Two aluminium side plates of a welding gun's frame are drawn together by M10 screws and must stay parallel, 36 mm apart. This part keeps them apart at eleven places where a screw or a locating dowel crosses the gap.
- Distance between the plates' inner faces: 36 mm.
- Passes either an M10 screw or a 12 mm dowel; one part for both.
- Clamping force: up to about 27 kN from a tightened screw.
- Must not dent the aluminium plates.
- The nearest plate edge is 31 mm from the axis.
- Dry, inside the frame; 220 a year.

A plain ring does the job, and the dowel sets its bore: 12.2 mm slides over a 12 mm pin and leaves the M10 screw loose. That way one part serves all the places.

The outside is 36 mm. After the edge chamfers, each end bears on about 770 mm², so 27 kN presses the plates with 35 MPa, well within what 6061-T6 takes. It also stays 13 mm inside the nearest plate edge.

I turn it from 6061-T6 bar, part it off and face it to 36 mm. Length is the one size that matters, because unequal spacers would bend the plates as the screws go tight. Chamfers of 1 mm outside and 0.5 mm in the bore keep burrs off the seats and lead the dowel in.

CAD program (CadQuery, mm):

```python
"""Spacer."""

import cadquery as cq

GAP = 36
SPACER_D, SPACER_BORE = 36, 12.2


result = (
    cq.Workplane("XY")
    .circle(SPACER_D / 2)
    .extrude(GAP)
    .faces("<Z or >Z")
    .edges()
    .chamfer(1)
    .cut(cq.Workplane("XY").circle(SPACER_BORE / 2).extrude(GAP))
    .edges(cq.selectors.RadiusNthSelector(0))
    .chamfer(0.5)
)
```
